- Cross frame in the nose of a drone's fuselage. It holds the shells' shape, the front end of the battery tray and a small instrument shelf.
- Datum: centre line, at the tray's underside.
- Shells: the closed nose is about 120 mm high inside at the middle.
- Tray: 4 mm thick, with two 16 mm tabs at 28 mm either side.
- Shelf: 3 mm thick, underside at 82 mm, with two 16 mm tabs at 16 mm either side. It carries about 40 g.
- An air-speed tube of 4 mm passes at 63 mm on the centre line. A camera lead passes 30 mm to one side, at 19 mm.
- Load: up to 155 N down on the tray's tabs at 3 g, if the tray's side beams carry nothing.
- 60 a year.

This is a flat piece with a curved edge and many slots, so it is routed from 3 mm phenolic laminate. The 155 N on two tabs press on 2 × 16 × 3 mm, only 1.6 MPa.

Above and below, the outline follows the shells with 0.15 mm for adhesive. Its sides are cut straight, about 5 mm short of the shells' side seams, and so stay clear of the glass-fibre tape inside them. It is a little over 160 mm wide. The tabs' slots have round ends, as a cutter leaves them, and are long enough for the square tabs to pass between the rounds. They have 0.2 mm of play in height, which sets the level of tray and shelf.

Two large windows save weight and let the camera's lead through. Between them stands a 14 mm post. The tube's 4.2 mm hole lies in it, with 4.9 mm of material on either side, so the frame also supports the tube. The windows stop about 6 mm below the shelf's slots.

The part in CadQuery (millimetres):

```python
"""Nose frame, drawn flat: x runs across from the centre line, y up. The datum, the tray's underside, lies at y = 244."""

import math
import cadquery as cq

SKIN = 1.1
BOND = 0.08  # half the bond line between an upper and a lower skin
GLUE = 0.15  # bond line between a skin and what it lies on
LIP = SKIN + BOND  # the square land at a leading edge
TRAIL = 1.4  # half the thickness of a trailing edge; the adhesive that fills it is left out
PLATE, TRAY, WEB = 3, 2, 5  # ribs and frames, trays, what is left round a window
TAB, TAB_PLAY = 16, 0.2
UPPER, LOWER = 1, -1
SIDES = (1, -1)
SEAM_X = 554
WING_Y, WING_Z = -30, 338  # leading edge at the seam
FOIL = {UPPER: (0.096, 0.34, 2, 1), LOWER: (0.032, 0.15, 3, 5)}  # height and place of the crest in chords, fullness of the nose, straightness of the rear
NOSE_Y, NOSE_Z, STERN_Y = -600, 277, 440
BODY_PLAN = [  # x, nose y, nose z, rear y, rear z, how far the shape has turned from fuselage to wing in %
    (0, NOSE_Y - 1, NOSE_Z, STERN_Y, NOSE_Z, 0),
    (16, -598, NOSE_Z, STERN_Y, NOSE_Z, 0),
    (33, -585, NOSE_Z, STERN_Y, NOSE_Z, 0),
    (50, -560, 280, STERN_Y, 280, 0),
    (66, -520, 283, STERN_Y, 283, 0),
    (79, -465, 286, 438, 286, 0),
    (89, -398, 288, 428, 288, 5),
    (97, -322, 290, 410, 288, 15),
    (104, -245, 291, 392, 286, 30),
    (115, -172, 293, 372, 282, 50),
    (134, -116, 294, 351, NOSE_Z, 72),
    (164, -82, 296, 332, NOSE_Z, 90),
    (208, -66, 300, 320, NOSE_Z, 100),
    (272, -58, 308, 315, 287, 100),
    (352, -50, 317, 311, 296, 100),
    (448, -41, 327, 305, 306, 100),
    (SEAM_X, WING_Y, WING_Z, 299, 317, 100)]
BODY_DEPTH = [  # for each row above: height of the back, depth of the belly, and the stern's opening above and below
    (99, 40, 46, 16), (99, 40, 45, 16), (99, 40, 40, 16), (94, 43, 27, 13), (86, 46, 9, 5), (75, 48, 0, 0), (64, 47, 0, 0), (55, 46, 0, 0), (51, 42, 0, 0),
    (47, 37, 0, 0), (45, 27, 0, 0), (43, 18, 0, 0), (41, 14, 0, 0), (39, 13, 0, 0), (38, 12, 0, 0), (36, 11, 0, 0), (32, 11, 0, 0)]
HULL = {UPPER: (0.42, 2, -0.1), LOWER: (0.34, 3.4, -0.6)}  # place of the crest, fullness of the nose, straightness of the rear
PITOT_Z = 307
PITOT_D = 4
NOSE_FRAME_Y = -400
FLOOR_Z = 246
BED = 4  # the battery tray, which also carries the payload; its top is level with that of a thinner tray behind it
BED_Z = FLOOR_Z + TRAY - BED
NOSE_TABS = 28
SHELF_Z = 326
SHELF_TABS = 16


def steer(rows, s):
    """The row at s on the smooth curve that the rows steer; s counts rows from 0."""
    k = max(min(int(s), len(rows) - 2), 0)
    f = s - k
    before = rows[k - 1] if k else [2 * a - b for a, b in zip(rows[0], rows[1])]
    after = rows[k + 2] if k + 2 < len(rows) else [2 * a - b for a, b in zip(rows[-1], rows[-2])]
    weights = ((1 - f) ** 3, 3 * f ** 3 - 6 * f * f + 4, -3 * f ** 3 + 3 * f * f + 3 * f + 1, f ** 3)
    return [sum(w * v for w, v in zip(weights, column)) / 6 for column in zip(before, rows[k], rows[k + 1], after)]


def solve(miss, low, high):
    """Where miss passes through zero between low and high."""
    a, b = miss(low), miss(high)
    for _ in range(11):
        middle = (low + high) / 2
        m = miss(middle)
        low, a, high, b = (middle, m, high, b) if (m > 0) == (a > 0) else (low, a, middle, m)
    return low + (high - low) * a / (a - b)


def share(t):
    """The share of the chord at t, in short steps round the leading edge."""
    return t * t * (1 + t) / 2


def rise(u, top, end, crest, nose, rear):
    """Height of a skin over the chord line at the share u of the chord."""
    if u <= crest:
        return LIP + (top - LIP) * math.sqrt(1 - (1 - u / crest) ** nose)
    v = (u - crest) / (1 - crest)
    return top - (top - end) * v * v * (1 + rear) / (1 + rear * v)


HALF_BODY = [(*plan, *depth) for plan, depth in zip(BODY_PLAN, BODY_DEPTH)]
BODY_ROWS = [(-row[0], *row[1:]) for row in HALF_BODY[:0:-1]] + HALF_BODY
BODY_END = len(BODY_ROWS) - 1


def body_surface(s, t, half):
    """Fuselage and inner wing: s runs through the rows, t from the leading to the trailing edge."""
    x, y0, z0, y1, z1, wing, back, belly, above, below = steer(BODY_ROWS, s)
    shape = [a + (b - a) * wing / 100 for a, b in zip(HULL[half], FOIL[half][1:])]
    top, opening = (back, above) if half == UPPER else (belly, below)
    u = share(t)
    return cq.Vector(x, y0 + (y1 - y0) * u, z0 + (z1 - z0) * u + half * rise(u, top, TRAIL + opening, *shape))


def row_at(x):
    return solve(lambda s: steer(BODY_ROWS, s)[0] - x, 0, BODY_END)


def outward(surface, s, t, half, step=1e-4):
    along = surface(s + step, t, half) - surface(s - step, t, half)
    across = surface(s, min(t + step, 1), half) - surface(s, max(t - step, 0), half)
    return (along.cross(across) * half).normalized()


def under(surface, s, t, half, depth, plate, thick=PLATE):
    """The point that lies depth beneath the outside; deeper where the square edge of a plate in that plane needs it."""
    normal = outward(surface, s, t, half)
    return surface(s, t, half) - normal * (depth + thick / 2 * abs(normal.dot(plate.zDir)))


def spread(first, last, count):
    return [first + (last - first) * k / count for k in range(count + 1)]


def frame_plane(y):
    return cq.Plane(origin=(0, y, 0), xDir=(1, 0, 0), normal=(0, -1, 0))


def frame_edges(y, half_width, depth=SKIN + GLUE):
    """The upper and lower edge of a frame across the fuselage, as points (x, z)."""
    plate = frame_plane(y)

    def point(s, half):
        spot = lambda t: under(body_surface, s, t, half, depth, plate)
        found = spot(solve(lambda t: spot(t).y - y, 0, 1))
        return found.x, found.z

    edges = [[point(s, half) for s in spread(BODY_END / 2, row_at(half_width), 18)] for half in (UPPER, LOWER)]
    return [[(-x, z) for x, z in edge[:0:-1]] + edge for edge in edges]


def outline(edges):
    top, bottom = edges
    return (
        cq.Workplane("XY")
        .moveTo(*bottom[0])
        .spline(bottom[1:], includeCurrent=True)
        .lineTo(*top[-1])
        .spline(top[-2::-1], includeCurrent=True)
        .close()
    )


def level(edge, x):
    (x0, z0), (x1, z1) = next((a, b) for a, b in zip(edge, edge[1:]) if a[0] <= x <= b[0])
    return z0 + (z1 - z0) * (x - x0) / (x1 - x0)


def window(edges, first, last, web=WEB, floor=-math.inf, ceiling=math.inf):
    """A lightening window that leaves a web along both edges."""
    lows, highs = [max(level(edges[1], x) + web, floor) for x in (first, last)], [min(level(edges[0], x) - web, ceiling) for x in (first, last)]
    return (
        cq.Workplane("XY")
        .workplane(offset=-PLATE)
        .polyline([(first, lows[0]), (last, lows[1]), (last, highs[1]), (first, highs[0])])
        .close()
        .extrude(2 * PLATE)
        .edges("|Z")
        .fillet(min(8, round(0.4 * min(highs[0] - lows[0], highs[1] - lows[1], last - first), 1)))
    )


def tab_places(z, x, tray=TRAY):
    return [(side * x, z + tray / 2) for side in SIDES]


edges = frame_edges(NOSE_FRAME_Y, 83)
frame = (
    outline(edges)
    .moveTo(0, PITOT_Z)
    .circle(PITOT_D / 2 + 0.1)
    .pushPoints(tab_places(BED_Z, NOSE_TABS, BED))
    .slot2D(TAB + BED + 5, BED + TAB_PLAY)
    .pushPoints(tab_places(SHELF_Z, SHELF_TABS, PLATE))
    .slot2D(TAB + PLATE + 5, PLATE + TAB_PLAY)
    .extrude(PLATE / 2, both=True)
)
for first, last in ((-68, -7), (7, 68)):
    frame = frame.cut(window(edges, first, last, 9, FLOOR_Z + 10, SHELF_Z - 6))

result = frame
```
